Two fixed hinge members, 460 mm apart, carry a 6 kg cabinet door 398 mm wide; 4,000 are needed a year. Taking the hinge axis as datum (x toward the door's free edge, z forward), the member stands on a sheet-steel flange at z = -11.5, held from behind by two M4 screws at x = 3.5, 7 mm each side of its middle, which enter it by 5.5 mm and have a bonded seal under each head. A 4 mm grooved pin is driven tight into it and turns in two door ears, whose inner faces are 26.8 mm apart and run into the web between them, at z = 4.7, with bends of 1.2 mm inside radius. The shut door's hinge-side edge lies at x = -4, from z = 4.7 to 8.5, and must swing 130° with a few degrees to spare, outdoors or in. Shut, the door squeezes a foam seal 12 mm wide and 1,826 mm round, which pushes it forward with up to 0.05 N/mm2; the hinges bear half of that and two locks the rest.

The swing sets the shape, not strength: the door pulls sideways with 59 N x 192 / 460 = 25 N, and its seal pushes each lug forward with at most 0.05 x 12 x 1,826 / 4 = 274 N. Even with a lever of 10 mm, that bends the arm's section of 26 x 8 mm with only 274 x 10 / 277 = 10 MPa, and 6063-T6 yields above 160. The lug is an arm 8 mm thick that leans away from the path of the door's edge. A shoulder beside the foot meets that edge only at 134°, which leaves 4° beyond the working swing.

The knuckle is 8 mm across, so it clears the door by 0.7 mm and keeps 2 mm of metal round the pin. Its 4 mm bore grips the grooved pin. At 26 mm long the lug has 0.8 mm of end play between the ears. Sharp ends would leave only 0.6 mm, because they would meet the ears' bends 0.1 mm before the ears. So the edges round both ends are chamfered by 0.5 mm, which leaves 1.5 mm of metal round the pin at the very ends.

The foot is 13.9 mm wide, and its two M4 threads are 8 mm deep and blind, so no water comes through the lug. What creeps under the foot to the screws is stopped by the seal under each head.

The section is the same from end to end, so it is extruded in 6063-T6, sawn, chamfered at both ends, drilled and tapped. An oxide skin protects it outdoors.

CAD program (build123d, mm):

```python
"""Hinge lug. About the hinge's axis: a leaning arm, round which the door's edge swings."""

from build123d import *

SHEET, BEND_R = 1.52, 1.5  # body and door, inside radius
FOLD = SHEET + BEND_R
BODY_DEPTH = 180
DOOR_W = 398
HINGE_X = -192
HINGE_Z = 191.5
DOOR_SWING = 130
HINGE_SWING = DOOR_SWING + 4  # a separate door stay stops the door at 130 degrees, before the hinges do
LUG_L = 26
LUG_CHAMFER = 0.5  # round both ends, clears the bends of the door's ears
LUG_TOE = 9.5
LUG_HEEL = 10
KNUCKLE_R = 4
HINGE_PIN_D = 4
KNUCKLE_HOLE = HINGE_PIN_D
LUG_THREAD = (4, 8)
LUG_SCREWS = [(3.5, -7), (3.5, 7)]  # from the hinge's axis
CUT = Mode.SUBTRACT


def level(z):
    return Plane.XY.offset(z)


def polar(radius, angle):
    return Vector(radius, 0).rotate(Axis.Z, angle)


def discs(plane, d, spots=((0, 0),)):
    with BuildSketch(plane) as sketch:
        with Locations(*spots):
            Circle(d / 2)
    return sketch.sketch


def outline(plane, points, r=0):
    points = [Vector(p) for p in points]
    if sum(a.cross(b).Z for a, b in zip(points, points[1:] + points[:1])) < 0:
        points.reverse()
    with BuildSketch(plane) as sketch:
        Polygon(*points, align=None)
        if r:
            fillet(sketch.vertices(), r)
    return sketch.sketch


foot, stop = BODY_DEPTH - HINGE_Z, polar(DOOR_W / 2 - FOLD + HINGE_X, HINGE_SWING + 180)
flank, toe = polar(KNUCKLE_R, HINGE_SWING + 90), stop + polar(LUG_TOE, HINGE_SWING + 90)
heel = polar(LUG_HEEL, HINGE_SWING + 180) - flank
with BuildPart() as lug:
    extrude(outline(Plane.XZ, [flank, stop + flank, toe, (toe.X, foot), (heel.X, foot), heel, -flank]), LUG_L / 2, both=True)
    extrude(discs(Plane.XZ, 2 * KNUCKLE_R), LUG_L / 2, both=True)
    chamfer(lug.edges().group_by(Axis.Y)[0] + lug.edges().group_by(Axis.Y)[-1], LUG_CHAMFER)
    extrude(discs(Plane.XZ, KNUCKLE_HOLE), LUG_L, both=True, mode=CUT)
    extrude(discs(level(foot), LUG_THREAD[0], LUG_SCREWS), LUG_THREAD[1], mode=CUT)

result = lug.part
```
